In a toy's geared motor, this plate closes the gear train and carries the output shaft. Datum: the shaft's axis; z = 0 where the rear plate's spacers end, z toward the output, y up.

1. Shaft: 5.3 mm across at z = 7.95, widening 0.6 degrees a side toward z = 0. It runs dry at up to 350 rpm.
2. Shaft loads at stall: 11 N from gear teeth at z = -2, and 5 N from an outside gear at z = 12.5.
3. Housing: front wall with a 7.3 mm hole, from z = 6.5 to 8.0 at the shaft's height, its inside leaning out 0.6 degrees from z = 6.35 at the floor; side walls at x = ±13.7 at the floor, leaning out 0.6 degrees too; floor 12.4 below, roof 8.8 above. Over this plate, contacts and a wire hang from the roof to y = 6.4, between x = ±11.
4. Two 1.5 mm steel pins at radius 7.6, at 5 and -55 degrees, end at z = 2.55 and may not work forward.
5. Gears on these pins end at z = -4.15 and -0.15, and want 0.15 mm of play. The output wheel, 11.3 mm across, ends at z = -0.45.

200,000 a year.

The shaft is loaded on both sides of the plate, so a bare hole in it would let the shaft tilt. I give it one long bush, 7.95 mm, bored 0.16 mm over the shaft and with the same 0.6 degree taper, so a single core pin forms it. Averaged over the bush, the loads give 16 / (5.3 x 7.95) = 0.4 MPa. They also tilt the shaft, so the bush's ends see a few times that, which is still low for dry acetal.

The bush's nose is 7.36 mm across and presses into the housing's 7.3 mm hole, which centres the whole train. Three posts stand 5.0 mm off the plate and end within 0.15 mm of the leaning front wall, so the 1.35 mm plate can hardly tilt.

The steel pins enter blind holes that end at z = 2.65, 0.1 mm past them, so they cannot work forward. On the gear side a 3.4 mm collar reaches back 4.0 mm to the first gear and passes just outside the output wheel. The second gear runs against the plate itself.

CAD program (FreeCAD, mm):

```python
"""Front cheek."""

import math
import FreeCAD as App
import Part
from FreeCAD import Vector

PITCH = 8.0
PLATE = 3.2
BRICK = 3 * PLATE
GAP = 0.1  # room at each end of a dowel
CLUTCH = 0.02  # the plate clears each side wall by this, and a dowel's hole is this much under its diameter; the nose is 1.5 times this a side over its hole
ROOF = 1.2
DRAFT = 0.6  # degrees on every deep wall
LEAN = math.tan(math.radians(DRAFT))
HOLE_Z = 5.8
LEAD_IN = 0.3
MODULE = 1.0
DRIVE_TEETH = 24
DRIVE_CENTRES = MODULE * DRIVE_TEETH
MOTOR_BASE = 7 * PLATE
WHEEL_Z = BRICK + HOLE_Z
SHAFT_Z = WHEEL_Z + math.sqrt(DRIVE_CENTRES**2 - PITCH**2) - MOTOR_BASE
MOTOR_TOP = 8 * PLATE
MOTOR_INSIDE, MOTOR_FRONT = 13.7, 14.1
CORE_X = -1.8
FINE_MODULE = 0.4
PINION_TEETH = 11
WHEEL_TEETH = 27
FINE_CENTRES = FINE_MODULE * (PINION_TEETH + WHEEL_TEETH) / 2
PIN_ANGLES = (5, -55)
FINE_FACE, LAST_FACE, FINE_STEP, FINE_X = 1.6, 3.2, 2.2, -0.3  # the last stage bears 11 N at stall: 29 MPa in its teeth
OUTPUT_X = FINE_X + 2 * FINE_STEP
FIRST_PINION = FINE_STEP + FINE_FACE + 0.1
END_PLAY = 0.15
DOWEL_D, DOWEL_L, JOURNAL_D, JOURNAL_PLAY = 1.5, 12.0, 5.3, 0.16
CHEEK_T, CHEEK_FOOT, CHEEK_TOP, COLLAR_D = 1.35, PLATE + 0.15, 21.3, 3.4
CHEEK_STEP = OUTPUT_X + LAST_FACE + 0.45 - CORE_X
FRONT_STEP = MOTOR_FRONT - CORE_X - CHEEK_STEP
SPIGOT_D, SPIGOT_L = 7.3, 1.6
CHEEK_POSTS, CHEEK_POST_D = [(-10, -8), (-10, 2), (11.5, -10.2)], 2.6


def prism(corners, amount):
    points = [Vector(x, y, 0) for x, y in corners]
    return Part.Face(Part.makePolygon(points + points[:1])).extrude(Vector(0, 0, amount))


def polar(radius, degrees):
    return radius * math.cos(math.radians(degrees)), radius * math.sin(math.radians(degrees))


def motor_inside(z):
    """Half the width inside the lower shell."""
    return MOTOR_INSIDE + (z - PLATE) * LEAN


DOWELS = [polar(FINE_CENTRES, a) for a in PIN_ANGLES]


def cheek(post):
    """A plate of the gear frame, about the shaft, with three spacer posts."""
    low, top, horn = CHEEK_FOOT - SHAFT_Z, CHEEK_TOP - SHAFT_Z, MOTOR_TOP - ROOF - SHAFT_Z
    half = [(motor_inside(PLATE) - CLUTCH, low), (motor_inside(MOTOR_TOP - ROOF) - CLUTCH, horn), (MOTOR_INSIDE - 1.4, horn), (MOTOR_INSIDE - 1.4, top)]
    plate = prism(half + [(-x, y) for x, y in half[::-1]], CHEEK_T)
    posts = [Part.makeCone(CHEEK_POST_D / 2, CHEEK_POST_D / 2 - post * LEAN, post, Vector(x, y, 0)) for x, y in CHEEK_POSTS]
    return plate.multiFuse(posts)


def collars(points, z):
    """Round the dowels, from the cheek's back to z."""
    along = Vector(0, 0, 1 if z > 0 else -1)
    return [Part.makeCone(COLLAR_D / 2, COLLAR_D / 2 - abs(z) * LEAN, abs(z), Vector(x, y, 0), along) for x, y in points]


def dowel_holes(z):
    return [Part.makeCylinder((DOWEL_D - CLUTCH) / 2, DOWEL_L, Vector(x, y, z - DOWEL_L)) for x, y in DOWELS]


def make_front_cheek():
    """Its long bush carries the output shaft, and is pressed into the housing's front wall; blind holes keep the dowels from working forward."""
    r, end, bore = SPIGOT_D / 2 + 1.5 * CLUTCH, FRONT_STEP + SPIGOT_L, (JOURNAL_D + JOURNAL_PLAY) / 2
    depth = DOWEL_L + 2 * GAP - CHEEK_STEP
    bush = [
        Part.makeCone(r + 0.3, r + 0.2, FRONT_STEP),
        Part.makeCylinder(r, SPIGOT_L - LEAD_IN, Vector(0, 0, FRONT_STEP)),
        Part.makeCone(r, r - 0.15, LEAD_IN, Vector(0, 0, end - LEAD_IN)),
    ]
    plate = cheek(FRONT_STEP)
    plate = plate.multiFuse(collars(DOWELS[:1], FINE_X + FIRST_PINION + END_PLAY - CORE_X - CHEEK_STEP))
    plate = plate.multiFuse(collars(DOWELS, depth + 1.0) + bush).removeSplitter()
    for hole in dowel_holes(depth):
        plate = plate.cut(hole)
    plate = plate.cut(Part.makeCone(bore + end * LEAN, bore, end))
    return plate.removeSplitter()


result = make_front_cheek()
Part.show(result)
```
